At the very end of a robot's joint drive, this piece clamps a ring-shaped encoder board, 2 mm thick, and holds the small bearing (20 × 27 × 4) that centres a magnet ring on it; 1,200 are needed a year. Taking the board's rear face as zero, the board rests on a mount whose hub is 51.97 mm across and has three M2 threads on a 47 mm circle, the bearing must lie directly behind the board with its preload of about 15 N pushing rearward, and a cable tube of 17.9 mm ends 5.1 mm behind. Another drive's body crosses 6.9 mm behind the board, and the encoder's cable leaves it 20 mm from the axis, midway between two of the threads.

The magnet ring has to be central to the read head, so the same piece locates both. A skirt with a 52 mm bore slips over the board and 1.2 mm onto the mount's hub, and the bearing's seat is turned true to it.

Depth is the tight limit. The plate is 2 mm thick, and only a boss of 31.4 mm round the bearing goes further, to 5.1 mm. That leaves 1.8 mm to the crossing drive.

The bearing is bonded in a 27.02 mm seat, against a lip 1 mm thick that takes the rearward preload. The seat is 4.1 mm deep, so the 4 mm bearing stays 0.1 mm off the board. The wall round it is 2.2 mm.

It is turned from 6061 bar. Three holes pass the M2 screws, and a 6 mm slot from the boss outward lets the encoder's cable out.

CAD program (CadQuery, mm):

```python
"""Shoulder tail cap. The encoder board's rear face lies at z = -78.6, and rearward is -z."""

import cadquery as cq

LEAD_IN = 0.5
BEARING_BOND = 0.02
CLEARANCE = {2: 2.4, 2.5: 2.9, 3: 3.4, 4: 4.5, 6: 6.6}

BRIM = 3
BRAKE_SPIGOT = 1.5
SPIGOT_GAP = 0.1
MOUNT_FLANGE = 2
MOUNT_HEIGHT = 6
MOUNT_WALL = 5
READ_HEAD = 2
TAIL_BEARING_W = 4
SPIGOT = 1.2
TAIL_WALL, TAIL_END_PLAY = 2.2, 0.1  # round the tail bearing, and between it and the encoder's head

ring, lip_w, race, flange = 16, 2.5, 18, 4.5
carrier, stator_l, bearing_w = 91, 32, 7
brake_l, encoder, tail_bearing, notch = 14, 42, 27, 6

# The levels along the axis: z = 0 is the housing's mouth, +z is toward the link.
race_top = ring - lip_w
race_foot = race_top - race
brim_foot = race_foot - BRIM
seat_level = brim_foot - flange
stator_top = seat_level - 1.5
shield_top = stator_top - stator_l - 3
rear_bearing = shield_top + 0.5 - bearing_w
brake_top = rear_bearing - BRAKE_SPIGOT - SPIGOT_GAP
brake_foot = brake_top - brake_l
tail = brake_foot - MOUNT_HEIGHT - READ_HEAD
tube_end = tail - TAIL_BEARING_W - TAIL_END_PLAY - 1


def chamfered(profile):
    """A profile of (r, z) corners; a third number breaks that corner."""
    points = []
    for before, p, after in zip(profile[-1:] + profile, profile, profile[1:] + profile):
        here = cq.Vector(*p[:2])
        points += [here + (cq.Vector(*q[:2]) - here).normalized() * p[2] for q in (before, after)] if len(p) > 2 else [here]
    return [(p.x, p.y) for p in points]


def tail_cap_profile():
    """Clamps the encoder's head on the mount. The tail bearing is bonded in it against a lip, and so centres the output ring on the head."""
    r, skirt, back = encoder / 2 + MOUNT_WALL, tail + READ_HEAD + SPIGOT, tail - MOUNT_FLANGE
    seat, boss, lip = (tail_bearing + BEARING_BOND) / 2, tail_bearing / 2 + TAIL_WALL, tail_bearing / 2 - 1
    floor = tail - TAIL_BEARING_W - TAIL_END_PLAY
    return [(r, skirt, 0.3), (r + SPIGOT, skirt), (r + SPIGOT, back, 0.3), (boss, back), (boss, tube_end, LEAD_IN), (lip, tube_end), (lip, floor), (seat, floor), (seat, tail, 0.3), (r, tail)]


encoder_lead = encoder / 2 - 1  # the radius at which the lead leaves the encoder's head

encoder_bolts = (
    cq.Workplane("XY", origin=(0, 0, tail - MOUNT_FLANGE))
    .polarArray((encoder + MOUNT_WALL) / 2, 60, 360, 3)
    .circle(CLEARANCE[2] / 2)
    .extrude(MOUNT_FLANGE)
)

lead_notch = (
    cq.Workplane("XY", origin=((encoder_lead + carrier) / 2, 0, tube_end))
    .slot2D(carrier - encoder_lead + notch, notch)
    .extrude(brake_foot - tube_end)
)

cap = (
    cq.Workplane("XZ")
    .polyline(chamfered(tail_cap_profile()))
    .close()
    .revolve(360, (0, 0, 0), (0, 1, 0))
    .cut(encoder_bolts)
    .cut(lead_notch)
)

result = cap
```
